Upright of a hand screw clamp for a welding table; 1,200 a year. Heights are from the table. Its foot is fixed for good in a slot across a 20 mm round peg: the slot's floor is at 5 mm, it is 22 mm deep and 8.1 mm wide, and each cheek has a land 9.5 mm wide standing 0.25 mm proud. An arm 20 mm high slides on the upright, its eye being cut to suit, and must be able to rise until its underside is 265 mm up. A 3 mm rivet with 5.2 mm heads keeps the arm from coming off the top. When the clamp is tightened, 2,800 N acts parallel to the upright, 90 mm from its middle, and the arm must grip by friction at any height.

A constant section can be bought drawn, so the bar is only sawn to length and drilled. The section is 20 x 8 mm with 3 mm corners. The 8 mm fits the slot with 0.05 mm a side, and the 20 mm matches the peg and lies in the plane of bending.

Bending is 2,800 x 90 = 252 N m on a section modulus of about 460 mm³. With the direct pull that gives about 565 MPa. I use 42CrMo4, hardened after brazing, because the brazing furnace undoes any earlier heat treatment.

Flutes 10 mm wide and 0.25 mm deep run down both wide faces and clear the lands in the slot.

The bar is 325 mm long, with its top at 330 mm. A 3.1 mm hole at 323 mm takes the rivet, and the arm's underside can then rise to 300 mm.

The part in OpenSCAD (millimetres):

```openscad
// Clamp bar.

$fn = 96;

eps = 0.01;

BAR_Z = 5;
BAR_W = 20;
BAR_T = 8;
BAR_R = 3;
BAR_TOP = 330;
BAR_FLUTE_W = 10;
BAR_FLUTE_DEPTH = 0.25;
BAR_FLUTE_SLOPE = 30;
RIVET_HOLE_D = 3.1;
BAR_RIVET_Z = 323;

module flute() {
    floor_w = BAR_FLUTE_W - 2 * BAR_FLUTE_DEPTH / tan(BAR_FLUTE_SLOPE);
    polygon([
        [-BAR_FLUTE_W / 2, -eps],
        [BAR_FLUTE_W / 2, -eps],
        [BAR_FLUTE_W / 2, 0],
        [floor_w / 2, BAR_FLUTE_DEPTH],
        [-floor_w / 2, BAR_FLUTE_DEPTH],
        [-BAR_FLUTE_W / 2, 0]
    ]);
}

module bar_profile() {
    difference() {
        offset(r = BAR_R)
            square([BAR_W - 2 * BAR_R, BAR_T - 2 * BAR_R], center = true);
        for (a = [0, 180])
            rotate(a)
                translate([0, -BAR_T / 2])
                    flute();
    }
}

module bar() {
    difference() {
        translate([0, 0, BAR_Z])
            linear_extrude(height = BAR_TOP - BAR_Z)
                bar_profile();
        translate([0, 0, BAR_RIVET_Z])
            rotate([90, 0, 0])
                cylinder(d = RIVET_HOLE_D, h = BAR_T + 2 * eps, center = true);
    }
}

bar();
```
